Two power semiconductors in a generator's voltage regulator need cooling. The part stands upright on the circuit board and also joins the two electrically. 20,000 are needed a year.

- Thyristor: 7 W, 14 mm hexagon. Diode: 9 W, 17 mm hexagon. Both have M6 studs 11.5 mm long and sit one above the other on the centre line.
- Behind the part, the thyristor's stud also takes a 1 mm lug, a 1.4 mm washer and a 3 mm nut.
- Both studs share one potential, at 15 A.
- Fan air to 40 °C, taken as 25 W/m²K; junctions below 125 °C.
- Two ST2.9 x 13 screws come up through 2.4 mm of washer and board. They stand 63 mm apart, 4.6 mm in front of the back face.
- Small parts occupy the board in front, up to 13 mm either side of centre.
- Resin covers the lowest 4.5 mm.
- Room: 100 mm wide, 23 mm deep, 64 mm high.

Sixteen watts and a constant section suit an extrusion in aluminium 6063-T6, sawn to 54.5 mm and drilled for the studs. It is 91 mm wide and 20 mm deep.

Eight fins taper from 3.6 mm at the root to 1.6 mm at the tip; the outer two are trimmed flush with the sides. About 21,000 mm² stands above the resin, so the rise is 16 / (25 x 0.021) = 30 K. That leaves about 55 K for the junctions in 40 °C air.

The middle 33 mm has no fins, which clears the devices and the small parts on the board. The 6.4 mm stud holes are 17.5 mm apart, so the hexagons clear each other by 0.9 mm if the diode is tightened with a flat upward; corner to corner they would overlap by 0.4 mm. A 3.5 mm web leaves 2.6 mm of the thyristor's stud beyond its nut.

The screws form their thread in two 2.3 mm ports that run the full length. A 1.2 mm slit opens each port, so the die needs no closed hollow.

The part in CadQuery (millimetres):

```python
"""Heat sink."""

import cadquery as cq

SINK_W = 91
SINK_D = 20
SINK_H = 54.5
WEB = 3.5
FINS, FIN_FIRST, FIN_PITCH, FIN_ROOT, FIN_TIP, SINK_R = 4, 18.3, 8.8, 3.6, 1.6, 0.5
PORT_X, PORT_Y = -4.6, FIN_FIRST + 1.5 * FIN_PITCH
PORT_D, PORT_SLIT, PORT_LAND = 2.3, 1.2, 7.2
STUD_HOLE = 6.4
THYRISTOR_Z = 41
DIODE_Z = 23.5


def sink_profile():
    """Corners of one half of the extruded section; its back lies on x = 0."""
    points = [(0, 0), (-WEB, 0)]
    for i in range(FINS):
        y = FIN_FIRST + i * FIN_PITCH
        points += [
            (-WEB, y - FIN_ROOT / 2),
            (-SINK_D, y - FIN_TIP / 2),
            (-SINK_D, y + FIN_TIP / 2),
            (-WEB, y + FIN_ROOT / 2),
        ]
    # The outer side of the last fin is flush with the end of the web
    points[-1] = (0, SINK_W / 2)
    return points


def make_heat_sink():
    land = (
        cq.Workplane("XY")
        .center(-PORT_LAND / 2, PORT_Y)
        .rect(PORT_LAND, FIN_PITCH)
        .extrude(SINK_H)
    )
    port = cq.Workplane("XY").center(PORT_X, PORT_Y).circle(PORT_D / 2).extrude(SINK_H)
    slit = (
        cq.Workplane("XY")
        .center(PORT_X - PORT_LAND / 2, PORT_Y)
        .rect(PORT_LAND, PORT_SLIT)
        .extrude(SINK_H)
    )
    stud_holes = (
        cq.Workplane("YZ")
        .pushPoints([(0, THYRISTOR_Z), (0, DIODE_Z)])
        .circle(STUD_HOLE / 2)
        .extrude(-WEB)
    )
    return (
        cq.Workplane("XY")
        .polyline(sink_profile())
        .close()
        .extrude(SINK_H)
        .union(land)
        .edges("|Z")
        .filter(lambda e: e.Center().y > 1)
        .fillet(SINK_R)
        .cut(port)
        .cut(slit)
        .mirror("XZ", union=True)
        .cut(stud_holes)
    )


result = make_heat_sink()
```
